- Closes the back of a servo motor, and is opened to reach its plugs.
- Datum: the joint face of the housing it closes.
- Housing: 51 mm square with corners turned to Ø61; a round seat, Ø44 and 8 mm deep; four M3 threads, 7 mm deep, at ±15.75 and ±21.25 mm.
- Inside the seat, an earth screw's head comes to 4.4 mm below the datum, near the middle. Cable leads lie round it, six of them at 400 V. The screw earths the housing; the cover must be earthed through the housing.
- Sealing: IP64 against dust and splashed cleaning fluid, with an O-ring of 1.5 mm cord.
- No load but handling.
- The motor has up to 15 mm of room behind the datum.
- 120 a year.

A round spigot with an O-ring seals whatever the torque on the screws, which suits a cover that is opened for service. It is Ø43.96 × 6, with a groove 2.15 mm wide turned to Ø41.7. The 1.5 mm cord is squeezed to 1.15 mm, about 23%.

A solid spigot would reach 6 mm into the housing and hit the earth screw, whose head stands at 4.4 mm. It is therefore hollowed to Ø38, and the hollow runs on 5 mm into the cover. That leaves a 3 mm back wall and 1.85 mm under the groove.

The cover is 8 mm thick and follows the housing's outline. M3 heads sink into 3.5 mm counterbores outside the spigot, beyond the seal. It is turned from 6061-T6 bar, milled square, and painted with the spigot and the counterbores masked. The screw heads then bear on bare metal and earth the cover through the housing's threads, should a 400 V lead chafe against it.

The part in FreeCAD (millimetres):

```python
"""Rear cover."""

import FreeCAD as App
import Part
from FreeCAD import Vector

EDGE = 0.5  # broken edges and lead-ins
SLIP = 0.04  # play of a spigot, taken off the shaft
CLEAR = {2: 2.4, 2.5: 2.9, 3: 3.4, 5: 5.5, 8: 9}  # ISO 273, medium
M3_COUNTERBORE_D, M3_COUNTERBORE = 6, 3.5
GLAND_W = 2.15
GLAND_DEPTH = 1.15
GLAND_FROM_END = 2  # from a spigot's end to its groove
BODY_W = 51
BODY_D = 61
COVER_T = 8
COVER_SPIGOT_L = 6
COVER_SEAT_D = 44
COVER_RECESS_D = 38
COVER_RECESS = 5
COVER_SCREWS = (31.5, 42.5)


def corners(across, up):
    return [(sx * across / 2, sy * up / 2) for sx, sy in ((1, 1), (-1, 1), (-1, -1), (1, -1))]


def ring(bore, outside, z0, z1):
    """A plain ring."""
    outer = Part.makeCylinder(outside / 2, z1 - z0, Vector(0, 0, z0))
    return outer.cut(Part.makeCylinder(bore / 2, z1 - z0, Vector(0, 0, z0)))


def motor_body(length, width=BODY_W, across_corners=BODY_D):
    """A square with turned corners."""
    square = Part.makeBox(width, width, length, Vector(-width / 2, -width / 2, 0))
    return square.common(Part.makeCylinder(across_corners / 2, length))


def gland(spigot_d, z):
    """An O-ring groove in a spigot, from z upward."""
    return ring(spigot_d - 2 * GLAND_DEPTH, spigot_d + 1, z, z + GLAND_W)


COVER_GLAND_Z = GLAND_FROM_END - COVER_SPIGOT_L

cover = motor_body(COVER_T)
cover = cover.makeChamfer(EDGE, [e for e in cover.Edges if e.CenterOfMass.z > COVER_T - 0.01])

spigot = Part.makeCylinder((COVER_SEAT_D - SLIP) / 2, COVER_SPIGOT_L, Vector(0, 0, -COVER_SPIGOT_L))
spigot = spigot.makeChamfer(EDGE, [e for e in spigot.Edges if e.CenterOfMass.z < -COVER_SPIGOT_L + 0.01])
cover = cover.fuse(spigot).removeSplitter()

cover = cover.cut(gland(COVER_SEAT_D, COVER_GLAND_Z))
cover = cover.cut(Part.makeCylinder(COVER_RECESS_D / 2, COVER_SPIGOT_L + COVER_RECESS, Vector(0, 0, -COVER_SPIGOT_L)))
for x, y in corners(*COVER_SCREWS):
    cover = cover.cut(Part.makeCylinder(CLEAR[3] / 2, COVER_T + 2, Vector(x, y, -1)))
    cover = cover.cut(Part.makeCylinder(M3_COUNTERBORE_D / 2, M3_COUNTERBORE + 1, Vector(x, y, COVER_T - M3_COUNTERBORE)))

result = cover.removeSplitter()
Part.show(result)
```
